The nut that couples a propane hose tail, or in one place a rigid pipe with the same end, to its nipple. Heights are from the face the nipple stands on.

- Nipple: M12 x 1.25, left-handed, threaded up to +12 mm, with a cone seat in its end.
- Hose tail: a cone nose that seats in the nipple. Its 10.4 mm collar ends at +15.4 mm, and an 8.4 mm neck continues above. The nut pulls on the collar.
- A ferrule begins at +18.5 mm.
- The next union's axis is 22.5 mm away, with a nut of its own.
- Tightened with a spanner to about 5 N m; gas at 0.5 bar.
- It must be recognisable as left-handed by sight and by touch.
- 6,000 a year.

Hexagon brass bar, 15.875 mm across flats, gives the spanner faces for free, and C360 turns quickly. Two nuts 22.5 mm apart, each about 18.3 mm over the corners, clear each other by 4 mm.

The nut runs from +3 to +18 mm. It stays off the face below, so only the cone can stop it, and off the ferrule above. The left-hand thread engages the nipple over 9 mm. A 12.3 mm relief behind it lets the tap run out and clears the collar.

The lip is 2.6 mm thick with an 8.6 mm hole. At 5 N m the pull is about 5 / (0.2 × 0.012) = 2.1 kN, which shears the lip at 2,100 / (π × 10.4 × 2.6) = 25 MPa.

A groove 1.3 mm wide across the corners marks the left-hand thread. It stops just above the flats, so it takes nothing from the wall.

The model, in CadQuery:

```python
"""Fuel nut."""

from math import cos, radians, tan
import cadquery as cq

union_thread = 12
union_hex = 15.875
nut_low = 3
nut_lip = 15.4
nut_top = 18
union_neck = 8.4
union_nut_bore = [(union_thread, nut_low), (union_thread, nut_lip - 2), (12.3, nut_lip - 2), (12.3, nut_lip), *[(union_neck + 0.2, z) for z in (nut_lip, nut_top)]]
fuel_groove = (10, 11.3)


def hex_head(flats, low, high):
    """The turned outline of a hexagon's length, chamfered at 30 degrees."""
    corners = flats / cos(radians(30)) + 0.1
    rise = (corners - flats + 0.4) / 2 * tan(radians(30))
    return [(flats - 0.4, low), (corners, low + rise), (corners, high - rise), (flats - 0.4, high)]


def union_nut_outline(flats=union_hex):
    head = hex_head(flats, nut_low, nut_top)
    groove = [(head[1][0], fuel_groove[0]), (flats + 0.4, fuel_groove[0]), (flats + 0.4, fuel_groove[1]), (head[1][0], fuel_groove[1])]
    return head[:2] + groove + head[2:]


outline = union_nut_outline()
bore = union_nut_bore
flats = union_hex

bar = cq.Workplane("XY").polygon(6, flats / cos(radians(30))).extrude(100, both=True)

result = (
    cq.Workplane("XZ")
    .polyline([(d / 2, z) for d, z in outline + bore[::-1]])
    .close()
    .revolve(360, (0, 0, 0), (0, 1, 0))
    .intersect(bar)
)
```
